- Carries diluted herbicide at up to 8 bar down to a spray valve, on a carriage that darts sideways over the crop.
- Datum: the part's lower end face.
- A holder clamps it from 257 to 325 mm above the datum, in an 18.1 mm bore.
- Both ends take a valve with a G1/4 male stud, which enters by 9 mm. Each seals on a flat ring, 13.3 × 17.9 × 2 mm. The valves' seats are 387 mm apart, rings included.
- The nozzle's tip lies 52 mm below the datum.
- Load: if the nozzle snags, the carriage pulls sideways with up to 120 N at the tip.
- 12 a year.

I make the lance from 18 mm tube in stainless 304, which stands up to the liquid. The diameter fits the holder and just carries the 17.9 mm sealing rings. Two rings of 2 mm leave a length of 387 − 4 = 383 mm.

The thread sets the wall. G1/4 needs an 11.8 mm core hole, so the bore has to be smaller: a 3.5 mm wall gives 11 mm, while a 3 mm wall would give 12 and a shallower thread. Each end is threaded 12 mm deep for the stud's 9 mm.

A snag bends the tube most at the holder's lower edge: 120 N × 309 mm over 493 mm³ is 75 MPa, against a yield of about 205. Pressure adds little: 2.2 MPa in the threaded wall.

Each end is faced and tapped in one chucking on the lathe, so the ring seats square to the thread.

The part in OpenSCAD (millimetres):

```openscad
// Lance. G1/4 in both ends.

$fn = 96;

SLIDE_Z = 643;
SLIDE_H = 74;
CHAIN = [25, 20];
CHAIN_R = 28;
TROUGH = [30, 20, 2];
CHAIN_LOW = SLIDE_H / 2 + TROUGH[2] + CHAIN[1] / 2;
CHAIN_HIGH = CHAIN_LOW + 2 * CHAIN_R;
G_QUARTER = 13.157;
G_CORE = 11.8;
G_DEPTH = 12;
HOSE_PORT = [22, 11];
LANCE_D = 18;
LANCE_WALL = 3.5;
LANCE_Z = [350, SLIDE_Z + CHAIN_HIGH - HOSE_PORT[1]];
LANCE_SEAL = [13.3, 17.9, 2];
LANCE_L = LANCE_Z[1] - LANCE_Z[0] - 2 * LANCE_SEAL[2];
eps = 0.01;

module drill(d, depth) {
    translate([0, 0, -depth])
        cylinder(d = d, h = depth + eps);
}

module port() {
    drill(G_QUARTER, G_DEPTH);
    drill(G_CORE, G_DEPTH + 4);
}

module lance() {
    difference() {
        cylinder(d = LANCE_D, h = LANCE_L);
        translate([0, 0, -eps])
            cylinder(d = LANCE_D - 2 * LANCE_WALL, h = LANCE_L + 2 * eps);
        translate([0, 0, LANCE_L])
            port();
        rotate([180, 0, 0])
            port();
    }
}

lance();
```
